Design the arm that carries one motor of a folding drone, 50,000 a year. Datum: hinge axis and the arm's underside; x to the motor, +y the side it folds to.

- Hinge post 5.6 across, 8.9 high, in a rim 12.15 across, 1.2 high. A spring, 7.7 across, pushes up with 29 N at z 7.3. Below it a cam must turn with the arm, by three keys of 4.8 radius. A fixed 8 mm flange lies at z 8.9.
- The body stops the arm on its flanks, 5.5 off its line. Its opening is 7.3 high, out to 12.8 from the hinge axis.
- Motor: x 78, foot 15.6 at z 6, three M1.6 from below on an 11 circle, lower bearing flange 6.2, rotor 18.8. Lift 1.2 N.
- Bottom cover with leg (x 81.5 to 94): 1.4 screws at (24, 0), (58, 0), (81.7, ±6.3), from z 1.3.
- Lamp at x 39, shining down and sideways.
- Five wires, with plugs on, leave above the hinge.

Lift tries to tip the arm off its hinge: the spring holds it flat under the flange up to 29 × 4 / 74 = 1.6 N, above the 1.2 asked. What remains is stiffness at low weight, so the arm is an open channel in 30% glass-filled nylon, moulded with 1.2 mm walls. The gate is at the barrel, so the fibres run along the arm.

It is 11 wide and 10 high with chamfered top edges, and steps down to 7 where it enters the body. The barrel, 14.4 across, runs on the rim with about 0.1 a side. Inside it a sleeve, tied by three ribs, houses the spring and has keyways for the cam.

Wires pass between sleeve and barrel and leave by an arc in the top. A slit opens that arc to the side, so they go in with plugs on. A notched bulkhead grips them.

The motor stands on a floor 1.6 thick in a pod 22.5 across. The side walls are notched for the lamp.

CAD program (build123d, mm):

```python
"""Front left arm. hand 1 folds anticlockwise seen from above."""

import functools
import math
from build123d import *

WALL = 1.2
DRAFT = 0.7
PLAY = 0.2
SMALL_SCREW = (1.4, 4, 1.1, 1.6, 2.7, 1.15)
ARM_L = 78
ROOT_H = 7
ARM_W, ARM_H, ARM_BEVEL = 11, 10, 1.5
STEP_X, STEP_SKEW = 17.5, 37
DROP_X, DROP_H = 62, 8
BARREL_R = 7.2
POD_R, POD_H = 11.25, 10
LUG_X, LUG_W, LUG_H = 95.5, 11.4, 5.6
COVER_SCREWS, LEG_SCREW, COVER_SEAT = (24, 58), (7.3, 60), 1.3  # the leg's two: radius and angle about the motor
LOOM_X, LOOM_Y, LOOM_Z, LOOM_GRIP = 9.8, 1.6, 3.3, 2.2  # the bulkhead behind the stops, and the notch that grips the wires' sleeve
LENS_X = 39
LENS_WING = 14
LIGHT_T = 0.8
LIGHT_Z = 3
JOURNAL_D, JOURNAL_H, JOURNAL_PLAY = 5.6, 8.9, 0.2
SLEEVE_ID, SLEEVE_OD, SLEEVE_RIBS = 7.9, 9.8, (190, 230, 315)
CAM_LOW, CAM_H, CAM_KEY_H, CAM_R, CAM_TURN = 0.15, 1.5, 3.4, (3.3, 4.8), 30  # CAM_R: the teeth's inner and outer radius
LOBES, DETENT, RAMP, TOOTH_TIP = (0, 120, 240), 0.85, 40, 8  # the teeth's places, their lift, their slope, half the angle of a tip
RIM_H = 1.2
SPRING_L = 5.8
WIRE_R = 5.5
WIRE_FROM = 105
WIRE_SLIT = 152
BELL_D = 18.8
POD_FLOOR = (4.4, 6)
MOUNT_R, MOUNT_ANGLES, LEAD_R, LEAD_D = 5.5, (0, 120, 240), 5.5, 2.5
LEAD_WINDOW = (4.4, 7.6)  # lets the motor's plug through the pod's floor, end on
BEARING = (2, 5, 2.5, 6.2, 0.6)  # MF52ZZ: bore, outside, width, flange, its width


def tan(degrees):
    return math.tan(math.radians(degrees))


def polar(r, degrees):
    return r * math.cos(math.radians(degrees)), r * math.sin(math.radians(degrees))


def rect(x0, x1, y0, y1, r=0):
    return [(x1, y0, r), (x1, y1, r), (x0, y1, r), (x0, y0, r)]


def pad(x, y, length, width, r=0):
    return rect(x - length / 2, x + length / 2, y - width / 2, y + width / 2, r)


def outline(corners, z=0, inset=0):
    """The wire through anticlockwise corners (x, y, radius), moved in by inset."""
    points, bends = [Vector(x, y, z) for x, y, _ in corners], []
    for k, p in enumerate(points):
        a, b = (p - points[k - 1]).normalized(), (points[(k + 1) % len(points)] - p).normalized()
        turn = math.atan2(a.cross(b).Z, a.dot(b))
        inward = Vector(-a.Y - b.Y, a.X + b.X).normalized()
        p += inward * (inset / math.cos(turn / 2))
        r = corners[k][2] and max(corners[k][2] - math.copysign(1, turn) * inset, 0.2)
        run = r * math.tan(abs(turn) / 2)
        bends.append((p - a * run, p + inward * math.copysign(r / math.cos(turn / 2) - r, turn), p + b * run) if r else (p,))
    edges = []
    for k, bend in enumerate(bends):
        edges += [Edge.make_three_point_arc(*bend)] if len(bend) > 1 else []
        edges.append(Edge.make_line(bend[-1], bends[(k + 1) % len(bends)][0]))
    return Wire(edges)


def tiers(*levels, edge=0):
    """A ruled solid through levels (corners, z, inset); edge rounds the rim of the last."""
    solid = Solid.make_loft([outline(*level) for level in levels], ruled=True)
    if edge:
        rim = [e for e in solid.edges() if all(abs(v.Z - levels[-1][1]) < 1e-4 for v in e.vertices())]
        solid = solid.fillet(edge, rim)
    return solid


def prism(corners, z0, z1, draft=DRAFT, inset=0, edge=0):
    """An outline drawn from z0 to z1, narrowing by its draft."""
    return tiers((corners, z0, inset), (corners, z1, inset + abs(z1 - z0) * tan(draft)), edge=edge)


def post(x, y, z0, z1, d, draft=DRAFT):
    """A round boss or core pin, d across at z0, narrowing toward z1."""
    plane = Plane((x, y, z0), x_dir=(0.6, 0.8, 0), z_dir=(0, 0, math.copysign(1, z1 - z0)))
    height = abs(z1 - z0)
    return Solid.make_cone(d / 2, d / 2 - height * tan(draft), height, plane) if draft else Solid.make_cylinder(d / 2, height, plane)


def side_block(points, y0, y1):
    """A side view (x, z) drawn straight across from y0 to y1."""
    return Solid.extrude(Face(Wire.make_polygon([(x, y0, z) for x, z in points])), (0, y1 - y0, 0))


def turned(profile):
    """A half section (r, z) revolved about z."""
    return Solid.revolve(Face(Wire.make_polygon([(r, 0, z) for r, z in profile])), 360, Axis.Z)


def cut(*tools):
    add(list(tools), mode=Mode.SUBTRACT)


@functools.cache
def arm_skin(front, wall=0):
    """An arm's outside, or with a wall the room inside it, which is open below."""
    low, half, ease = -bool(wall), ARM_W / 2 - wall, wall * 0.42
    top, knee = ARM_H - wall, ARM_H - ARM_BEVEL - ease
    lean = knee * tan(DRAFT)
    beam = Face(Wire.make_polygon([(0, y, z) for y, z in ((half, low), (half - lean, knee), (half - lean - top + knee, top), (lean - half + top - knee, top), (lean - half, knee), (-half, low))]))
    step = side_block([(-30, ROOT_H - wall), (ease - 1.5, ROOT_H - wall), (ease + 0.5, ARM_H + 1 - wall), (ease + 0.5, 14), (-30, 14)], -20, 20)
    with BuildPart() as skin:
        add(Solid.extrude(beam, (ARM_L - POD_R + 3 if not wall else ARM_L - 6, 0, 0)))
        cut(Location((STEP_X, 0, 0), (0, 0, -STEP_SKEW)) * step,
            side_block([(DROP_X - ease - 1, ARM_H + 1 - wall), (DROP_X - ease + 2, DROP_H - wall), (ARM_L, DROP_H - wall), (ARM_L, 14), (DROP_X - ease - 1, 14)], -20, 20))
        add(post(0, 0, low, ROOT_H - wall, 2 * (BARREL_R - wall * 0.85)))
        if wall:
            cut(post(ARM_L, 0, POD_FLOOR[0], 14, 2 * POD_R, 0))
        add(post(ARM_L, 0, low, POD_H if not wall else POD_FLOOR[0], 2 * (POD_R - wall)))
        if front:
            add(prism(rect(ARM_L, LUG_X, -LUG_W / 2, LUG_W / 2, 2.5), low, LUG_H if not wall else POD_FLOOR[0], inset=wall, edge=0 if wall else 1))
    return skin.part.solid()


def pairs(*points):
    return [(x, side * y) for x, y in points for side in (1, -1)]


def sector(half):
    return [(*polar(r, a), 0) for r, a in ((1, -half), (8, -half), (8, half), (1, half))]


def ramp_angle(z):
    """Half the angle that a cam's tooth fills at the height z."""
    return TOOTH_TIP + math.degrees((z + PLAY + DETENT) / tan(RAMP) / (sum(CAM_R) / 2))


def lobes(levels, inner, outer):
    """Three sectors of a ring, through levels (half angle, z)."""
    ring = post(0, 0, -5, 9, 2 * outer, 0) - post(0, 0, -6, 10, 2 * inner, 0)
    lobe = (tiers(*((sector(half), z, 0) for half, z in levels)) & ring).solid()
    return [Rot(0, 0, a) * lobe for a in LOBES]


def motor_recess():
    return post(ARM_L, 0, POD_FLOOR[1], POD_H + 3, BELL_D + 1, -DRAFT)


def cover_screws_at(front):
    radius, angle = LEG_SCREW
    return [(x, 0) for x in COVER_SCREWS] + [(ARM_L + x, y) for x, y in pairs(polar(radius, angle))] * front


def wire_slit():
    return Rot(0, 0, WIRE_SLIT) * prism(rect(WIRE_R - 0.3, BARREL_R + 0.6, -0.68, 0.68), -1, ROOT_H + 0.2, 0.6)


def lens_notch():
    return prism(pad(LENS_X, 0, LENS_WING + 0.4, ARM_W + 2), -1, LIGHT_Z - LIGHT_T + 0.1, 1)


def spring_room(wall=0):
    return post(0, 0, CAM_H + SPRING_L + wall, -1, SLEEVE_ID + wall, -0.6)


def forward(solid):
    """Drawn as (y, z) and raised along x."""
    return Plane.YZ * solid


front = True
hand = 1

ceiling, bore, seat = ROOT_H - WALL, (JOURNAL_D + JOURNAL_PLAY) / 2, CAM_H + SPRING_L
with BuildPart() as arm:
    add(arm_skin(front))
    cut(arm_skin(front, WALL), motor_recess(), lens_notch())
    # the sleeve round the spring, tied to the barrel by ribs, with keyways for the cam and a chamfered bore for the journal
    add([post(0, 0, ceiling + 0.5, z, SLEEVE_OD, 0.6) for z in (0.1, JOURNAL_H)])
    add([Rot(0, 0, a) * prism(rect(SLEEVE_ID / 2 + 0.4, BARREL_R - 0.6, -0.6, 0.6), ceiling + 0.5, RIM_H + 0.4, 0.6) for a in SLEEVE_RIBS])
    keyways = lobes([(ramp_angle(CAM_LOW) + play, z) for play, z in ((1.6, -1), (0.8, CAM_KEY_H + DETENT + 0.3))], 3, SLEEVE_OD / 2 + 0.1)
    cut(spring_room(), *(Rot(0, 0, CAM_TURN) * keyway for keyway in keyways))
    cut(turned([(0, seat - 0.1), (bore + 0.35, seat - 0.1), (bore, seat + 0.25), (bore, JOURNAL_H + 1), (0, JOURNAL_H + 1)]))
    # the wires' way out is open to the side, so that they are laid in with their plugs on
    with BuildSketch(Plane.XY.offset(ceiling)):
        SlotArc(Edge.make_circle(WIRE_R, start_angle=WIRE_FROM - 12, end_angle=WIRE_SLIT), 1.1)
    extrude(amount=WALL, mode=Mode.SUBTRACT)
    cut(wire_slit())
    # the bulkhead, notched for the sleeve that anchors the wires
    add(prism(pad(LOOM_X, 0, 1.4, ARM_W - WALL), ceiling + 0.5, WALL, 0.6) - forward(prism(pad(LOOM_Y, LOOM_Z - 3, LOOM_GRIP, 6 + LOOM_GRIP, LOOM_GRIP / 2 - 0.01), LOOM_X - 1, LOOM_X + 1, 0)))
    # bosses for the cover, and pins that hold the light board down
    add([post(x, 0, ARM_H - 0.6, COVER_SEAT + WALL, 3.3) for x in COVER_SCREWS] + [post(LENS_X + x, 0, ARM_H - 0.6, LIGHT_Z, 1.8) for x in (0.5, 7)])
    if front:
        add([post(x, y, POD_FLOOR[0] + 0.5, COVER_SEAT + WALL, 3.3) for x, y in cover_screws_at(front)[2:]])
    cut(*(post(x, y, 0, COVER_SEAT + SMALL_SCREW[1] + 0.7, SMALL_SCREW[2], 0) for x, y in cover_screws_at(front)))
    # motor mount: three M1.6 on an 11 circle, a pilot for the bearing's flange, and the leads' window
    with BuildSketch(Plane((ARM_L, 0, POD_FLOOR[0]))):
        Circle(BEARING[3] / 2 + 0.1)
        with Locations(*(polar(MOUNT_R, a) for a in MOUNT_ANGLES)):
            Circle(0.9)
        with Locations((LEAD_D / 2 - LEAD_R - LEAD_WINDOW[0] / 2, 0)):
            RectangleRounded(*LEAD_WINDOW, 1)
    extrude(amount=POD_FLOOR[1] - POD_FLOOR[0], mode=Mode.SUBTRACT)
    if hand < 0:
        mirror(about=Plane.XZ, mode=Mode.REPLACE)

result = arm.part
```
